This piece roofs the drive unit beside a patient's hip in a walking trainer, and the armrest stands on it. Datum: x = 0 at the unit cover's inboard face, y = 0 at the cover's middle.

- Close the top of the cover, which reaches y = ±123 and has inboard corners of 6 mm radius.
- Stay clear of the frame upright at x = 123.
- Rest on the drive's upright carrier plate, x = 84 to 92.
- Carry two armrest sleeves of 28 mm diameter at x = 51, y = -84.5 and 90.5.
- Hold the cover by M5 screws from above, at x = 17, y = -70, -45 and 45.
- Carry 1,000 N downward from a slumping patient, acting at x = -4 through the armrest.
- Indoor use, wiped with disinfectant; 400 a year.

The load acts 88 mm inboard of the carrier plate, so the deck is a short cantilever with 88 N m at its root. If only some 120 mm of its length, around the two sleeves, does the work, 6 mm plate sees 88,000 / 720 = 122 MPa. In 4 mm that would be 275 MPa, above the yield of S235. So it is 6 mm S235.

A flat plate needs only laser cutting, and it welds readily to carrier and sleeves. It measures 122.5 × 246 mm: flush with the cover on three sides, and 0.5 mm short of the upright. The inboard corners follow the cover's 6 mm radius, so no edge stands out near the patient.

Three 5.5 mm holes take the cover's screws. The plate is the same from both faces, so turning it over makes the other hand. Powder coat protects it from disinfectant.

CAD program (FreeCAD, mm):

```python
"""Hip deck. Its x runs outward from the cover's inner face; the left one is turned over."""

import FreeCAD as App
import Part
from FreeCAD import Vector

CLEAR = {3: 3.4, 4: 4.5, 5: 5.5, 6: 6.6, 8: 8.5}
FRAME_W = 50
SIDE_X = 340
SIDE_IN = SIDE_X - FRAME_W / 2
DECK_T = 6
BOX_X, BOX_OUT, BOX_HALF, BOX_T, BOX_BEND = 192, SIDE_IN - 0.5, 123, 2, 4
DECK_SCREW_X = 209
DECK_SCREWS = (-70, -45, 45)


def pierce(plate, points, d, t):
    """Holes through a plate that lies on z = 0."""
    return plate.cut([Part.makeCylinder(d / 2, t + 2, Vector(x, y, -1)) for x, y in points])


def upright_edges(shape, x):
    """The deck's vertical edges at x."""
    return [
        e for e in shape.Edges
        if abs(e.CenterOfMass.x - x) < 0.01 and abs(e.BoundBox.ZLength - DECK_T) < 0.01
    ]


deck = Part.makeBox(BOX_OUT - BOX_X, 2 * BOX_HALF, DECK_T, Vector(0, -BOX_HALF, 0))
deck = deck.makeFillet(BOX_BEND + BOX_T, upright_edges(deck, 0))
deck = deck.makeFillet(2, upright_edges(deck, BOX_OUT - BOX_X))
deck = pierce(deck, [(DECK_SCREW_X - BOX_X, y) for y in DECK_SCREWS], CLEAR[5], DECK_T)

result = deck
Part.show(result)
```
